A slip ring brings cables into a turret that swings 170° each way. Its housing turns with the turret; its inner rotor must stand still. Your part holds the rotor.

z = 0 is the slip ring's flange, and z points up. The rotor hangs down from it, 18 mm in diameter, with two flats 15 apart from z -28 to -18. The turning housing, 30 mm in diameter, surrounds it down to z -18. The flats face x. Leads leave its lower end. The fixed point is the underside of a disc at z 9, with M3 threads at x ±7, y 49. Below that disc a magnetic ring of 32 mm radius turns at z 1 to 9. A motor 50 mm in diameter hangs at x 60, y 0. The deck is at z -62.

Take 0.1 N m as the rotor's drag. Its bearings are small, so don't push it sideways. The space is dry and closed. We need two a year.

The rotor needs a stop against turning and nothing else, so the grip is loose on purpose. A 15.4 x 18.4 mm opening leaves 0.2 mm on every side of the flatted end. If disc and slip ring are slightly out of line, the rotor isn't pushed.

The opening sits in a 28 mm collar, 8 mm high, which overlaps the flats from z -27 to -19 and stays 1 mm below the turning housing. It goes right through, so the leads pass straight down.

From the collar a 3 mm arm runs out to y 40, an upright climbs to the disc, and a foot with two 3.4 mm holes meets its underside. At y 40 the upright clears the turning ring by 8 mm, and it is far from the motor.

The rotor turns until two opposite edges of its flats touch the opening, 9.3 mm apart across the push. There 0.1 N m is 11 N on each, and the two screws, 14 mm apart, take 7 N each. The 20 x 3 mm upright is twisted to a shear of about 2 MPa, under a tenth of what PA12 bears, so plastic is ample. Sintered PA12 makes collar, arm and foot in one piece without tooling.

The model, in build123d:

```python
"""Rotor stay."""

import math
from build123d import *

CLEAR = {2.5: 2.9, 3: 3.4, 4: 4.5, 5: 5.5, 6: 6.6, 8: 9}  # ISO 273 clearance holes


def cos(angle):
    return math.cos(math.radians(angle))


def sin(angle):
    return math.sin(math.radians(angle))


def polar(r, angle, centre=(0, 0)):
    return centre[0] + r * cos(angle), centre[1] + r * sin(angle)


def grid(xs, ys):
    return [(x, y) for x in xs for y in ys]


def both(size, middle=0):
    return middle - size, middle + size


DISC_Z = 71
GEAR_Z = 75.5
GEAR_HUB = 13.5
ROTOR_D = 18
ROTOR_FLATS = 15
ROTOR_Z = (-28, -18)
ROTOR_STAY_SCREWS = grid(both(7), [49])


def block(x, y, z, mode=Mode.ADD):
    with Locations((sum(x) / 2, sum(y) / 2, sum(z) / 2)):
        Box(abs(x[1] - x[0]), abs(y[1] - y[0]), abs(z[1] - z[0]), mode=mode)


def rounds(d, spots, z0, z1, mode=Mode.ADD):
    with Locations(*[(x, y, (z0 + z1) / 2) for x, y in spots]):
        Cylinder(d / 2, abs(z1 - z0), mode=mode)


def holes(d, spots, z0, z1):
    rounds(d, spots, z0, z1, Mode.SUBTRACT)


def band(*discs):
    """The outline that a band takes round discs (x, y, r), listed anticlockwise."""
    pairs = list(zip(discs, discs[1:] + discs[:1]))
    leave = [math.degrees(math.atan2(b[1] - a[1], b[0] - a[0]) - math.acos((a[2] - b[2]) / math.dist(a[:2], b[:2]))) for a, b in pairs]
    with BuildSketch() as shape:
        with BuildLine():
            for k, (a, b) in enumerate(pairs):
                if (turn := (leave[k] - leave[k - 1] + 1e-6) % 360) > 1e-3:
                    ThreePointArc(polar(a[2], leave[k - 1], a), polar(a[2], leave[k] - turn / 2, a), polar(a[2], leave[k], a))
                Line(polar(a[2], leave[k], a), polar(b[2], leave[k], b))
        make_face()
    return shape.sketch


AXIS = [(0, 0)]
UP = (0, 0, 1)

top, low, wall = DISC_Z - GEAR_Z + GEAR_HUB, ROTOR_Z[0] + 1, 40
with BuildPart() as stay:
    extrude(Plane.XY.offset(low) * band((0, 0, 11), (10, wall + 2, 1), (-10, wall + 2, 1)), amount=3, dir=UP)
    rounds(28, AXIS, low, low + 8)
    block(both(10), (wall, wall + 3), (low, top))
    block(both(11), (wall, wall + 14), (top - 3, top))
    block(both(ROTOR_FLATS / 2 + 0.2), both(ROTOR_D / 2 + 0.2), (low, top), Mode.SUBTRACT)
    holes(CLEAR[3], ROTOR_STAY_SCREWS, top - 3, top)

result = stay.part
```
